Please design the hollow gear at the centre of a robot's base drive. A wheel on it brings in 93 N m, 264 at peak, at up to 1,290 rpm. It passes this on to three planets round it: module 2, 60 teeth, 126 mm from the axis.

Heights are from the underside of the lower bearing. Two 6820 bearings (100 × 125 × 13) carry the gear, at 0 to 13 and 76 to 89. The planets lie at 19 to 39. The wheel has a 110 bore from 41 to 71 and goes on from above. Its key is 10 × 6 × 28, centred at 57, and sinks 3.5 into your part. A fixed cable pipe, 85 outside, runs right through.

The drive runs in grease. We can't grind tooth flanks. We need 3,000 a year.

The planets fix the teeth: 126 mm at module 2 makes 126 teeth in all, so this gear has 66. They are 24 wide and overlap the planets by 2 on each side.

The gear is turned from 16MnCr5 tube, hobbed, case-hardened, and ground on its three seats. The teeth stay as quenched, so they are cut slightly thin to allow for growth.

The 88 bore leaves 1.5 round the pipe and a wall of 6 under the bearings. The wheel's seat is 110.02, a light press, and larger than the upper bearing's seat, so the wheel slides over that one freely. It stops against the end of the toothed part. Short steps of 108 stop each bearing's inner ring without touching the outer one.

At peak the key carries 264 / 0.055 = 4.8 kN. Below its slot 7.5 of wall remains.

The model, in build123d:

```python
"""Centre gear. Heights here are from the underside of the robot's base; the underside of the lower bearing is at 304."""

import math
from collections import namedtuple
from build123d import *

Belt = namedtuple("Belt", "circles")
LEAD = 0.5  # lead-in chamfers
TIGHT = 0.02  # on the diameter of pressed shafts
Motor = namedtuple("Motor", "square pilot bolt_r bolt flange shaft reach key stack brake cap_r cap")
MAIN_MOTOR = Motor(174, 114.3, 100, 12, 18, 35, 55, (10, 8, 36), 150, 55, 50, 42)
WRIST_MOTOR = Motor(130, 110, 72.5, 8, 12, 24, 32, (8, 7, 18), 115, 40, 36, 35)
SHAFT_SHOULDER = 8
SMALL_KEY, KEY = (5, 5, 14), (8, 7, 20)  # DIN 6885-1: width, height, length
TUBE_KEY, LARGE_KEY = (10, 6, 18), (10, 6, 28)  # the low form of DIN 6885-3, which leaves the tubes a wall
KEY_DEPTH = {5: 3, 6: 3.5, 7: 4, 8: 5}  # in the shaft, by height
BACKLASH, QUENCH_ALLOWANCE = 0.02, 0.001


def stepped(outside, inside=((0,),)):
    """A turned profile from steps (diameter, from, to) outside and inside."""
    start, end = outside[0][1], outside[-1][2]
    inside = [step if len(step) == 3 else (step[0], start, end) for step in inside]
    return [(d / 2, z) for d, *span in outside for z in span] + [(d / 2, z) for d, *span in inside for z in span][::-1]


def pinion_blank(motor, tip_d, band, hub_d, stem_d, sink=0):
    floor = motor.reach + 1
    hub_end = min(floor + 10, band[0])
    outside = [(hub_d, SHAFT_SHOULDER, hub_end), *([(stem_d, hub_end, band[0])] if hub_end < band[0] else []), (tip_d, *band)]
    hole = {35: 9, 24: 6.6}[motor.shaft]
    return stepped(outside, [(motor.shaft, SHAFT_SHOULDER, floor), (hole, floor, band[1] - sink), *([(15, band[1] - sink, band[1])] if sink else [])])


J4_BEARING_Z = (235, 253)
Gear = namedtuple("Gear", "module teeth band blank bore key")  # bore: diameter, from, to
MAIN_SEAT, WRIST_SEAT = [(m.shaft, SHAFT_SHOULDER, m.reach + 1) for m in (MAIN_MOTOR, WRIST_MOTOR)]
CENTRE_GEAR_SEATS = [(100 + TIGHT, 304, 317), (110 + TIGHT, 345, 376), (100 + TIGHT, 380, 393)]
GEARS = {
    "J1 pinion": Gear(2.5, 37, (48, 77), pinion_blank(MAIN_MOTOR, 97.5, (48, 77), 56, 56, 9), MAIN_SEAT, MAIN_MOTOR.key),
    "J1 wheel": Gear(2.5, 115, (351, 375), stepped([(126, 345, 351), (292.5, 351, 375)], [(110,)]), (110, 345, 375), LARGE_KEY),
    "Centre gear": Gear(2, 66, (321, 345), stepped(sorted(CENTRE_GEAR_SEATS + [(108, 317, 321), (136, 321, 345), (108, 376, 380)], key=lambda step: step[1]), [(88,)]), None, None),
    "Sun pinion": Gear(2, 17, (97, 121), pinion_blank(MAIN_MOTOR, 38, (97, 121), 54, 28), MAIN_SEAT, MAIN_MOTOR.key),
    "J4 pinion": Gear(2, 25, (68, 86), pinion_blank(WRIST_MOTOR, 54, (68, 86), 40, 30), WRIST_SEAT, WRIST_MOTOR.key),
    "J5 pinion": Gear(2, 25, (42, 60), pinion_blank(WRIST_MOTOR, 54, (42, 60), 40, 30), WRIST_SEAT, WRIST_MOTOR.key),
    "J6 pinion": Gear(2, 44, (26, 39), pinion_blank(WRIST_MOTOR, 92, (26, 39), 40, 30), WRIST_SEAT, WRIST_MOTOR.key),
    "J4 gear": Gear(2, 68, (199, 215), stepped([(140, 199, 215), (66, 215, J4_BEARING_Z[0])], [(55 - 2 * TIGHT,)]), (55 - 2 * TIGHT, 199, J4_BEARING_Z[0]), TUBE_KEY),
    "J5 gear": Gear(2, 68, (173, 189), stepped([(140, 173, 189), (48, 189, 193), (38.5, 193, 194)], [(35 - 2 * TIGHT,)]), (35 - 2 * TIGHT, 173, 194), TUBE_KEY),
    "J6 gear": Gear(2, 49, (156, 167), stepped([(19, 152, 156), (102, 156, 167)], [(15 - TIGHT,)]), (15 - TIGHT, 152, 167), SMALL_KEY),
    "Side gear": Gear(2, 24, (89, 103), stepped([(24, 84, 89), (52, 89, 103)], [(15 - TIGHT,)]), (15 - TIGHT, 84, 103), SMALL_KEY),
    "Idler gear": Gear(2, 24, (89, 107), stepped([(52, 89, 107)], [(32 - TIGHT, 89, 104.9), (28, 104.9, 107)]), (32 - TIGHT, 89, 104.9), None),
}
KEYWAYS = {  # key, shaft diameter, middle
    "Centre gear": [(LARGE_KEY, 110, 361)],
    "J4 shaft": [(TUBE_KEY, 55, 216), (LARGE_KEY, 55, 966)],
    "J5 shaft": [(TUBE_KEY, 35, 183)],
    "J6 shaft": [(SMALL_KEY, 15, 159.5)],
    "J5 bevel shaft": [(KEY, 30, -66)],
    "J6 bevel shaft": [(SMALL_KEY, 15, -23.7)],
    "Cross shaft": [(SMALL_KEY, 15, 23.7), (SMALL_KEY, 15, 92.5)],
    "J5 reducer input": [(KEY, 30, -66)],
    "J6 reducer input": [(SMALL_KEY, 15, 119.7)],
}
HUB_KEYWAYS = {"J4 reducer input": (LARGE_KEY, (55, 950, 986))}


def polar(r, angle):
    return r * math.cos(math.radians(angle)), r * math.sin(math.radians(angle))


def oblong(u0, u1, v0, v1, r=0):
    return [(u0, v0, r), (u1, v0, r), (u1, v1, r), (u0, v1, r)]


def spin(angle):
    return Rot(0, 0, angle)


CUT = Mode.SUBTRACT
VIEWS = {"xy": (0, 1, 2), "xz": (0, 2, 1), "yz": (2, 0, 1)}


def in_view(view, u, v, depth):
    return Vector([(u, v, depth)[i] for i in VIEWS[view]])


def rounded_corners(points):
    spots = [Vector(*p[:2]) for p in points]
    for k, (spot, p) in enumerate(zip(spots, points)):
        if len(p) < 3 or not p[2]:
            yield [spot]
            continue
        back, on = (spots[k - 1] - spot).normalized(), (spots[(k + 1) % len(spots)] - spot).normalized()
        half = math.radians(back.get_angle(on)) / 2
        leg = p[2] / math.tan(half)
        yield [spot + back * leg, spot + (back + on).normalized() * (p[2] / math.sin(half) - p[2]), spot + on * leg]


def belt_arcs(circles):
    def heading(a, b):
        return math.degrees(math.atan2(b[1] - a[1], b[0] - a[0]) - math.asin((b[2] - a[2]) / math.dist(a[:2], b[:2])))

    for k, (u, v, r) in enumerate(circles):
        first, last = heading(circles[k - 1], circles[k]), heading(circles[k], circles[(k + 1) % len(circles)])
        sweep = (last - first) % math.copysign(360, r)
        yield [Vector(u, v) + Vector(*polar(r, first - 90 + sweep * share)) for share in ((0, 0.5, 1) if r else (0,))]


def outline(points, view="xy", depth=0):
    """The face within a list of corners or a Belt."""
    runs = belt_arcs(points.circles) if isinstance(points, Belt) else rounded_corners(points)
    runs = [[in_view(view, p.X, p.Y, depth) for p in run] for run in runs]
    edges = []
    for run, following in zip(runs, runs[1:] + runs[:1]):
        if len(run) == 3:
            edges.append(Edge.make_three_point_arc(*run))
        if (run[-1] - following[0]).length > 1e-6:
            edges.append(Edge.make_line(run[-1], following[0]))
    return Face(Wire(edges))


def prism(points, view, start, end, edge=0):
    """An outline drawn from one depth to another, its two rims rounded by edge."""
    run = in_view(view, 0, 0, end - start)
    solid = Solid.extrude(outline(points, view, start), run)
    return solid.fillet(edge, [e for e in solid.edges() if abs((e @ 1 - e @ 0).dot(run)) < 1e-6]) if edge else solid


def lathed(profile, at=Location()):
    return Solid.revolve(outline(profile, "xz"), 360, Axis.Z).moved(at)


def feature(solid, mode=Mode.ADD, blend=0):
    """Adds a body to the part in hand or cuts it out, with a fillet where the two meet."""
    add(solid, mode=mode)
    if blend:
        fillet(edges(Select.NEW), blend)


def slab(points, view, start, end, edge=0, mode=Mode.ADD, at=Location(), blend=0):
    feature(prism(points, view, start, end, edge).moved(at), mode, blend)


def turned(profile, at=Location(), mode=Mode.ADD, blend=0):
    feature(lathed(profile, at), mode, blend)


def ring(inner, outer, start, end):
    return [(inner, start), (outer, start), (outer, end), (inner, end)]


def key_place(key, d, middle):
    return Pos(d / 2 - KEY_DEPTH[key[1]], 0, middle)


def chamfered(profile, skip=None):
    """A turned profile with a lead-in on each outside corner but those of a screw hole."""
    out = []
    for k, p in enumerate(profile):
        here = Vector(*p)
        back, on = Vector(*profile[k - 1]) - here, Vector(*profile[(k + 1) % len(profile)]) - here
        if p[0] and p[0] != skip and not (p[0] < 5 and p[0] == min(profile)[0]) and on.cross(back).Z > 0 and min(back.length, on.length) > 2 * LEAD:
            out += [tuple(here + side.normalized() * LEAD)[:2] for side in (back, on)]
        else:
            out.append(p)
    return out


def key_shape(key, extra=0):
    width, height, length = key
    return prism(Belt([(0, (length - width) / 2, width / 2), (0, (width - length) / 2, width / 2)]), "yz", 0, height + extra)


def keyway_top(key, d):
    return d / 2 + key[1] - KEY_DEPTH[key[1]] + 0.2


def hub_keyway(key, seat):
    slab(oblong(0, keyway_top(key, seat[0]), -key[0] / 2, key[0] / 2), "xy", *seat[1:], mode=CUT)


def keyways(name):
    for key, d, middle in KEYWAYS.get(name, ()):
        add(key_place(key, d, middle) * key_shape(key, 1), mode=CUT)
    if name in HUB_KEYWAYS:
        hub_keyway(*HUB_KEYWAYS[name])


def half_tooth(module, teeth, r, backlash=BACKLASH):
    """Half the angle that a 20 degree involute tooth spans at a radius."""
    pitch_r, pressure = module * teeth / 2, math.radians(20)
    roll = math.acos(min(pitch_r * math.cos(pressure) / r, 1))
    return math.degrees((math.pi / 2 - backlash) / teeth + math.tan(pressure) - pressure - math.tan(roll) + roll)


def toothed(module, teeth, start, end, backlash=BACKLASH):
    """A spur gear's body, with a tooth on +x."""
    root, tip = module * (teeth / 2 - 1.25), module * (teeth / 2 + 1)
    foot = max(root, module * teeth / 2 * math.cos(math.radians(20)))
    edges = []
    for k in range(teeth):
        def at(r, side, tooth=k):
            return Vector(*polar(r, 360 * tooth / teeth + side * half_tooth(module, teeth, r, backlash)), start)
        flank = (foot, 0.6 * foot + 0.4 * tip, tip)
        edges += [Edge.make_three_point_arc(*(at(r, side) for r in flank)) for side in (-1, 1)]
        edges += [Edge.make_line(at(tip, -1), at(tip, 1)), Edge.make_line(at(root, 1), at(root, -1, k + 1))]
        edges += [Edge.make_line(at(root, side), at(foot, side)) for side in (-1, 1) if foot > root]
    return Solid.extrude(Face(Wire(edges)), (0, 0, end - start))


def thinning(gear):
    """Of each tooth of a spur gear that is quenched, in modules."""
    return BACKLASH + QUENCH_ALLOWANCE * gear.teeth / 2


def gear_blank(name):
    gear = GEARS[name]
    return chamfered(gear.blank, gear.module * (gear.teeth / 2 + 1))


def keyed_bore(gear):
    """As much of the bore as the keyway runs in: a blind one leaves room for the chips."""
    d, start, end = gear.bore
    return d, start, end - 3 * (gear.bore in (MAIN_SEAT, WRIST_SEAT))


name = "Centre gear"

gear = GEARS[name]
core = gear.module * (gear.teeth / 2 - 1.3)
with BuildPart() as piece:
    turned([(min(r, core) if gear.band[0] <= z <= gear.band[1] else r, z) for r, z in gear_blank(name)], spin(90))
    add(toothed(gear.module, gear.teeth, *gear.band, thinning(gear)) - lathed(ring(0, core - 0.2, *gear.band)))
    if gear.key:
        hub_keyway(gear.key, keyed_bore(gear))
    keyways(name)

result = piece.part
```
